Operators read this 0 to 0.4 MPa gauge in passing, from 1.5 m. The part wanted is its scale plate. Positions are from the pointer axis, seen from the front; angles run anticlockwise from three o'clock.

- Marks every 0.005 MPa over 270°, with 0.4 MPa at −45°; a pin holds the pointer at 223° for zero
- Pointer: tip at 55.5 mm radius and 0.6 mm wide, 0.9 mm wide at 51 mm radius
- Pointer hub: 4 mm neck passes through the centre
- Zero pin: 1.6 mm shank at (−33.4, −33.0)
- Two M1.6 screws at (±6, −23.5); the plate rests there and on pillar heads at (−6.4, 10.6) and (17, −23.5)
- Case: 148.4 mm inside; the bezel's opening is 145 mm and must show no edge
- Mass 50 g at most
- −40 to +60 °C, behind glass
- 20,000 a year

Reading at 1.5 m sets the scale, so I put the marks far out, at 60 mm radius. Eighty divisions over 270° then lie 3.5 mm apart. Each mark is 0.6 mm wide, or 1.4 minutes of arc at 1.5 m.

Marks are 6.6 mm long, and 8.1 mm at the odd multiples of 0.025 MPa. Each 0.05 MPa also has a bar 1.5 mm wide further in, which shows on both sides of the 0.9 mm blade. The 0.005 mark is left out, since it would stand only 1.4° from zero. Figures and a unit are still to be added.

The plate is blanked from 0.8 mm aluminium and weighs 36 g; brass would weigh over 110 g. At 146 mm diameter it clears the case by 1.2 mm, and its edge hides 0.5 mm behind the bezel. The marks are engraved 0.28 mm deep, then the face is painted white and ink is wiped into them.

The 7 mm centre hole leaves 1.5 mm round the hub.

CAD program (build123d, mm):

```python
"""Dial."""

from build123d import *

DIAL_D, DIAL_T = 146, 0.8
DIAL_SCREW_X, DIAL_SCREW_Y, DIAL_THREAD = 6, -23.5, 1.6
DIAL_SCREWS = [Vector(x, DIAL_SCREW_Y) for x in (-DIAL_SCREW_X, DIAL_SCREW_X)]
SWEEP, DIVISIONS, HEAVY_EVERY = 270, 80, 10
ZERO_ANGLE = 223  # the zero pin holds the pointer just inside the first division
TICKS = {0: ZERO_ANGLE} | {i: 90 + SWEEP / 2 - i * SWEEP / DIVISIONS for i in range(2, DIVISIONS + 1)}
HEAVY_TICKS = [angle for i, angle in TICKS.items() if i % HEAVY_EVERY == 0]
SCALE_R, TICK_L, HALF_TICK_L, TICK_W, TICK_DEPTH = 60, 6, 7.5, 0.6, 0.28
TICK_LENGTHS = [HALF_TICK_L if 2 * i == HEAVY_EVERY else TICK_L for i in range(HEAVY_EVERY)]
HEAVY_R, HEAVY_L, HEAVY_STROKES = 51, 5.6, (-0.45, 0, 0.45)
ZERO_BAR_R, ZERO_BAR_L = 53.5, 4.4
BLADE_L, BLADE_ROOT, BLADE_TIP = 55.5, 4, 0.6
HUB_NECK_D = 4
STOP_R, STOP_D = 47, 1.6
STOP_OFFSET = (STOP_D + BLADE_ROOT - (BLADE_ROOT - BLADE_TIP) * STOP_R / BLADE_L) / 2
STOP_AT = Vector(STOP_R, STOP_OFFSET).rotate(Axis.Z, ZERO_ANGLE)
DIAL_HOLES = [(Vector(), HUB_NECK_D + 3), (STOP_AT, STOP_D + 0.1), *[(p, DIAL_THREAD + 0.2) for p in DIAL_SCREWS]]
UP = (Align.CENTER, Align.CENTER, Align.MIN)


def groove(length):
    """One 90 degree stroke of the engraver in the dial's face."""
    with BuildPart() as stroke:
        with BuildSketch(-Plane.XY.offset(DIAL_T)):
            SlotCenterToCenter(length, TICK_W)
        extrude(amount=TICK_DEPTH, taper=45)
    return stroke.part


with BuildPart() as dial:
    Cylinder(DIAL_D / 2, DIAL_T, align=UP)
    for place, d in DIAL_HOLES:
        with Locations(place):
            Hole(d / 2)
    for length in (TICK_L, HALF_TICK_L):
        with Locations(*[Rot(Z=angle) * Pos(SCALE_R - length / 2) for i, angle in TICKS.items() if TICK_LENGTHS[i % HEAVY_EVERY] == length]):
            add(groove(length), mode=Mode.SUBTRACT)
    for side in HEAVY_STROKES:
        with Locations(*[Rot(Z=angle) * Pos(HEAVY_R, side) for angle in HEAVY_TICKS]):
            add(groove(HEAVY_L), mode=Mode.SUBTRACT)
        with Locations(Rot(Z=ZERO_ANGLE) * Pos(ZERO_BAR_R + side) * Rot(Z=90)):
            add(groove(ZERO_BAR_L), mode=Mode.SUBTRACT)

result = dial.part
```
